Metal from three sputtering targets must not settle on the scan rails in our vacuum chamber. Design the shield for one rail; each side needs one, 24 a year.

Datum: x from the wafers' lane, y from the middle of the floor shield, z from the ledge under the rail.

- Rail: outer edge at x = 305.5, top at z = 15. Chamber wall: x = 325.
- Moving past: bearing blocks out to x = 315, from z = 4.3 up; the carriage out to x = 318; an arm up to z = 65; the pallet's edge at x = 240.
- Overhead shields: from z = 81.5. The targets' faces, at z = 146, look down through openings in them that reach out to x = 240.
- Floor shield: ends at x = 255 and y = ±320, with its rim at z = 25.
- Ledge: M4 threads at x = 314, y = ±280, reached only from above.
- On the +x side only: 4 mm argon outlets in the ledge at x = 314, y = -215, -10 and 195, and a 40 mm pumping port in the wall at y = -200, z = 55. Keep them open.

The rail needs a roof, but the carriage reaches in from the lane, so only the wall side can carry it. That gives a channel folded from 1.5 mm stainless 304: an 18 mm foot on the ledge, a web along the wall and a 75 mm roof, 640 mm long like the floor shield. Bare stainless suits the vacuum and can be cleaned of deposit.

The web clears the carriage by 5 mm. The roof lies 9.5 mm over the arm and 5.5 mm under the overhead shields. Its edge, at x = 249.5, overlaps the floor shield by 5.5 mm and stays 9.5 mm from the pallet.

The channel alone does not keep the rail clean. Whenever the pallet is away, metal from x = 100 on a target reaches the rail's top in a straight line, 27 mm below the roof's edge and 18 mm above the floor shield's rim. A lip on the roof cannot close this gap, because the carriage runs through it, from z = 28 to 48. So each shield must go in together with a second piece on the rail's lane side: an upright strip of 1.5 mm stainless, screwed to the ledge's inner face at x = 280 and reaching up to z = 42. It is 1400 mm long, from y = -800 to 600, and leaves out only the rail's last 10 mm at each end, where the ledge's corners are rounded. The rail stands between strip and channel, so they cannot be folded from one sheet. The strip is a piece of its own, 24 a year like the shield: a flat blank of 1400 × 56 mm with eight 4.5 mm holes, 6 mm above its lower edge, for vented M4 × 8 button screws. The program below builds the channel. The steepest line to the rail's outer edge grazes the end of an opening, at x = 240 and z = 81.5, and crosses x = 280 at z = 15 + 25.5 × 66.5 / 65.5 = 40.9, so the strip stops it. The argon still leaves over the strip.

The strip stands 1 mm from the bearing blocks, which begin at x = 281. It needs three changes beside it, which are asked of those pieces' designers:

- Carriage: a groove on each side, from x = 277 to 281 and 15 mm deep from below, which clears the strip's top by 1 mm. Without it the carriage would strike the strip. It can go no deeper, because screw heads are sunk into the carriage beside it, down to z = 43.5. The 5 mm left above the groove are enough: fork and pallet twist each side with about 6 N m, which gives 3 × 6000 / (126 × 5²) = 6 MPa over the carriage's length of 126 mm.
- Dog that joins the carriage to its chain: now out to x = 278, it must end at x = 274, 2.3 mm from the heads of the strip's screws.
- Chamber: eight M4 threads, 7 mm deep, in each ledge's inner face at z = -8, every 190 mm from y = -765 to 565.

Low button heads on the foot end at z = 3.7, just under the bearing blocks. Holes of 9 mm in the roof let screws and key through.

Three 4.5 mm holes pass the argon, and a 70 mm notch in web and roof frees the pumping port. The screw holes are symmetrical, so the same piece, turned end for end, serves the other side. The strip serves either side too.

CAD program (FreeCAD, mm):

```python
"""Rail shield. Stands on the ledge at +x, and reaches over the rail and the floor shield's edge; its screws are put in through its roof."""

import math
import FreeCAD as App
import Part
from FreeCAD import Vector

SHEET = 1.5
WALL = 30
CHAMBER_W = 710
GALLERY_X = 314
ROUGH_Y = 900
PALLET_Y = 1090
FLOOR_SHIELD = (510, 640, 35)
FLOOR_SHIELD_Y = 1100
RAIL_SHIELD, RAIL_SHIELD_SCREWS = (75, 76, 18), 560  # roof, height, foot
ROUGHING_NOTCH = (70, 28, 22)  # long, from the ledge, into the roof
RAIL_SHIELD_HOLES = [(GALLERY_X, -RAIL_SHIELD_SCREWS / 2), (GALLERY_X, RAIL_SHIELD_SCREWS / 2)]
CATHODE_YS = [PALLET_Y + 205 * k for k in (-1, 0, 1)]

(roof, high, foot), wall = RAIL_SHIELD, CHAMBER_W / 2 - WALL - 0.5
start = -FLOOR_SHIELD[1] / 2
inside, outside = SHEET, 2 * SHEET  # bend radii
bend_x, bend_low, bend_high = wall - outside, outside, high - outside


def line(x1, z1, x2, z2):
    return Part.LineSegment(Vector(x1, start, z1), Vector(x2, start, z2)).toShape()


def bend(radius, z, side):
    """Quarter turn from the web to the roof (side 1) or to the foot (side -1)."""
    r = radius * math.sqrt(0.5)
    return Part.Arc(
        Vector(bend_x, start, z + side * radius),
        Vector(bend_x + r, start, z + side * r),
        Vector(bend_x + radius, start, z),
    ).toShape()


def drill(d, a, b, at):
    return [Part.makeCylinder(d / 2, b - a, Vector(x, y, a)) for x, y in at]


profile = Part.Wire([
    line(wall - foot, 0, bend_x, 0),
    bend(outside, bend_low, -1),
    line(wall, bend_low, wall, bend_high),
    bend(outside, bend_high, 1),
    line(bend_x, high, wall - roof, high),
    line(wall - roof, high, wall - roof, high - SHEET),
    line(wall - roof, high - SHEET, bend_x, high - SHEET),
    bend(inside, bend_high, 1),
    line(wall - SHEET, bend_high, wall - SHEET, bend_low),
    bend(inside, bend_low, -1),
    line(bend_x, SHEET, wall - foot, SHEET),
    line(wall - foot, SHEET, wall - foot, 0),
])
part = Part.Face(profile).extrude(Vector(0, FLOOR_SHIELD[1], 0))

cuts = drill(4.5, 0, SHEET, RAIL_SHIELD_HOLES + [(GALLERY_X, y - FLOOR_SHIELD_Y) for y in CATHODE_YS])
cuts += drill(9, high - SHEET, high, RAIL_SHIELD_HOLES)
long, above, deep = ROUGHING_NOTCH
cuts.append(Part.makeBox(2 * deep, long, high - above,
                         Vector(wall - deep, ROUGH_Y - FLOOR_SHIELD_Y - long / 2, above)))  # leaves the roughing port open

result = part.cut(cuts)
Part.show(result)
```
